This is the hinged half of a sealed float that rights a pool cleaner under water. It swings through 133° on a 3 mm stainless pin, 24 mm long, which is fixed in a lug 15.7 mm wide and 8.5 mm thick. The other half is a shell of 55 mm diameter that meets it 66.5 mm from the pin. That shell has a socket 53.4 mm across at the mouth, narrowing to 52.6 mm, and 3.6 mm deep. This half should displace at least 75 cm³ and stay tight at 2 m depth. It takes knocks of 20 N at the end of its swing, and a 40 N pull if someone lifts the cleaner by it, in chlorine and sun. We make 30,000 a year.

A float wants a light, weldable plastic, so I mould it in PP at 0.9 g/cm³ with a 2.2 mm wall. Plain PP turns brittle in the sun and the ears would crack, so it must be a UV-stabilised grade. Half an ellipsoid, 55 mm across and 53 mm long, displaces 84 cm³. At 2 m the wall sees only 0.02 MPa × 27.5 / 2.2 = 0.25 MPa.

Two ears, 3.8 mm thick at the pin, straddle the lug with about 0.25 mm to spare on each side. Their holes are 3.6 mm, so they turn loosely on the pin even with some grit. They widen toward the shell, where a knock bends them most. A 40 N pull puts about 1 MPa in them at the pin.

At the seam a tongue 53.2 mm across and 3.2 mm long overlaps the socket by 0.3 mm. Ultrasonic welding melts that overlap into a tight joint. A ledge 0.7 mm high round the seam gives the welding tools a hold. Side pins in the mould form the hinge holes.

The part in FreeCAD (millimetres):

```python
"""Float root."""

import math

import FreeCAD as App
import Part
from FreeCAD import Vector

DRAFT = 0.6
WELD_STEP = 3.2
LUG_W = 16
PIN_D = 3
PIN_L = 24
FLOAT_D = 55
FLOAT_L = 106
FLOAT_WALL = 2.2
FLOAT_ARM = 66.5
EAR_T = 3.8
EAR_R = 4.5
EAR_HOLE_D = PIN_D + 0.6
SEAM_BEAD, SEAM_BEAD_L = 0.7, 1.2


def outline(*points):
    return Part.Face(Part.makePolygon(list(points) + [points[0]]))


def oblong(width, height, at, z):
    x, y = at
    return Part.makePolygon([
        Vector(x - width / 2, y - height / 2, z),
        Vector(x + width / 2, y - height / 2, z),
        Vector(x + width / 2, y + height / 2, z),
        Vector(x - width / 2, y + height / 2, z),
        Vector(x - width / 2, y - height / 2, z),
    ])


def turned(section):
    """A body of revolution about Z, from a face or from (radius, height) corners."""
    if isinstance(section, list):
        section = outline(*[Vector(r, 0, z) for r, z in section])
    return section.revolve(Vector(0, 0, 0), Vector(0, 0, 1), 360)


def drawn(width, height, at, z, length, draft=DRAFT):
    """A rectangle extruded down from z, with draft."""
    inset = length * math.tan(math.radians(draft))
    return Part.makeLoft([
        oblong(width, height, at, z),
        oblong(width - 2 * inset, height - 2 * inset, at, z - length),
    ], True, True)


def egg(inset, way):
    """Half of the float, from its seam toward its tip (1) or its hinge (-1)."""
    center = Vector(0, 0, 0)
    rim = Vector(FLOAT_D / 2 - inset, 0, 0)
    tip = Vector(0, 0, way * (FLOAT_L / 2 - inset))
    quarter = Part.Wire([
        Part.Ellipse(tip, rim, center).toShape(0, math.pi / 2),
        Part.LineSegment(rim, center).toShape(),
        Part.LineSegment(center, tip).toShape(),
    ])
    return turned(Part.Face(quarter))


FLOAT_TONGUE_R = FLOAT_D / 2 - 0.9


def seam_bead(way):
    """A low ledge at the seam, for the welding horn and its nest."""
    r = FLOAT_D / 2
    return turned([(r - 1, 0), (r + SEAM_BEAD, 0), (r + SEAM_BEAD - 0.05, way * SEAM_BEAD_L), (r - 1, way * SEAM_BEAD_L)])


inner = FLOAT_D / 2 - FLOAT_WALL
root = -FLOAT_L / 2 + 12

p1 = Vector(-LUG_W, EAR_R, -FLOAT_ARM)
p2 = Vector(-LUG_W, -EAR_R, -FLOAT_ARM)
p3 = Vector(-LUG_W, -EAR_R - 2, root)
p4 = Vector(-LUG_W, EAR_R + 2, root)
ear = Part.Face(Part.Wire([
    Part.Arc(p1, Vector(-LUG_W, 0, -FLOAT_ARM - EAR_R), p2).toShape(),
    Part.LineSegment(p2, p3).toShape(),
    Part.LineSegment(p3, p4).toShape(),
    Part.LineSegment(p4, p1).toShape(),
])).extrude(Vector(2 * LUG_W, 0, 0))

ears = []
for way in (1, -1):
    blade = drawn(EAR_T + 0.5, 30, (way * (LUG_W + EAR_T + 0.2) / 2, 0), root, FLOAT_ARM + EAR_R + root + 1)
    ears.append(blade.common(ear))

part = egg(0, -1).fuse(seam_bead(-1)).removeSplitter()
for blade in ears:
    part = part.fuse(blade)
part = part.cut(egg(FLOAT_WALL, -1))

# tongue of the ultrasonic weld
tongue = turned([(inner, 0), (FLOAT_TONGUE_R + 0.03, 0), (FLOAT_TONGUE_R, WELD_STEP), (inner + 0.05, WELD_STEP)])
part = part.fuse(tongue).removeSplitter()

part = part.cut(Part.makeCylinder(EAR_HOLE_D / 2, 2 * PIN_L, Vector(-PIN_L, 0, -FLOAT_ARM), Vector(1, 0, 0)))

result = part.removeSplitter()
Part.show(result)
```
